The shell at the bottom of a welded steel bicycle frame holds the crank bearings and joins four tubes. Datum: the spindle's axis and the frame's middle plane.
- Takes a bearing cup at each end, thread 1.37 inch × 24, left-hand on the right side. The cups screw in up to 12 mm, and their flange and lock ring need end faces 68 mm apart.
- Joins, in side view: a 28 mm seat tube leaning 15° back from vertical, a 28 mm down tube 45° forward, and two 18 mm chainstays rising 4° to the rear. The chainstays start 19 mm either side of the middle and spread 7° each.
- Carries up to 3.55 kN at the right-hand bearing, 28 mm from the middle.
- Is welded, then painted, and lives in the rain. Water must not collect in it.
- 20,000 a year.

The tubes are welded on, so this is weldable S355 tube. It is 40 mm across, which leaves 2.6 mm of wall outside the 34.8 mm thread.

Four welds round a short tube pull it out of true. It is therefore sawn long and vented first, then faced to 68 mm, bored and tapped after welding, so that both threads end up on one axis. The 33.75 mm bore is the thread's core size and runs right through. The threads are 14 mm deep, 2 mm more than the cups use.

Five 6 mm holes go through the wall. Four open into the seat tube, the down tube and the chainstays, so that hot gas can escape during welding. The fifth points straight down and drains the shell.

CAD program (CadQuery, mm):

```python
"""Bracket shell."""

import math
import cadquery as cq

WHEEL_R, WHEELBASE, DROP, RAKE = 339, 990, 42, 40
LEAN = 15  # head and seat tubes stand at 75 degrees
CENTRES = 395.4  # bracket to rear axle, for 94 links
TOP_AT = 515
DOWN_AT = 430
SHELL_D = 40
SHELL_W = 68
SHELL_BORE = 33.75
SHELL_THREAD_L = 14
BSA = 34.8
CHAINSTAY_Y, CHAINSTAY_END = 19, (-36, -17)
VENT = 6  # under the joints
REAR_SPACING = 120
DROPOUT_T = 6

# The shell lies along z, with y up the bicycle
REAR = cq.Vector(0, WHEEL_R, 0)
BB = cq.Vector(-math.sqrt(CENTRES**2 - DROP**2), WHEEL_R - DROP, 0)
SIDE = cq.Vector(0, 0, 1)
lean = math.radians(LEAN)
UP = cq.Vector(math.sin(lean), math.cos(lean), 0)  # along the head and seat tubes
OUT = cq.Vector(math.cos(lean), -math.sin(lean), 0)  # square to them


def stay_end(end, side):
    return REAR + cq.Vector(end[0], end[1], side * (REAR_SPACING + DROPOUT_T) / 2)


CLUSTER = BB + UP * TOP_AT
DOWN_TOP = cq.Vector(-WHEELBASE, WHEEL_R, 0) + OUT * RAKE + UP * DOWN_AT

# Where the tubes that meet the shell open into it: a point on each axis and one further out
SHELL_VENTS = [
    (BB, CLUSTER),
    (BB, DOWN_TOP),
    (BB, BB - cq.Vector(0, 1, 0)),  # the third drains it
    *[(BB + SIDE * (s * CHAINSTAY_Y), stay_end(CHAINSTAY_END, s)) for s in (-1, 1)],
]

thread = (
    cq.Workplane("XY", origin=(0, 0, SHELL_W / 2 - SHELL_THREAD_L))
    .circle(BSA / 2)
    .extrude(SHELL_THREAD_L)
)

part = (
    cq.Workplane("XY", origin=(0, 0, -SHELL_W / 2))
    .circle(SHELL_D / 2)
    .circle(SHELL_BORE / 2)
    .extrude(SHELL_W)
    .cut(thread)
    .cut(thread.mirror("XY"))  # left-hand on the chain's side
)

for a, b in SHELL_VENTS:
    part = part.cut(cq.Workplane(obj=cq.Solid.makeCylinder(VENT / 2, SHELL_D, a - BB, b - a)))

result = part
```
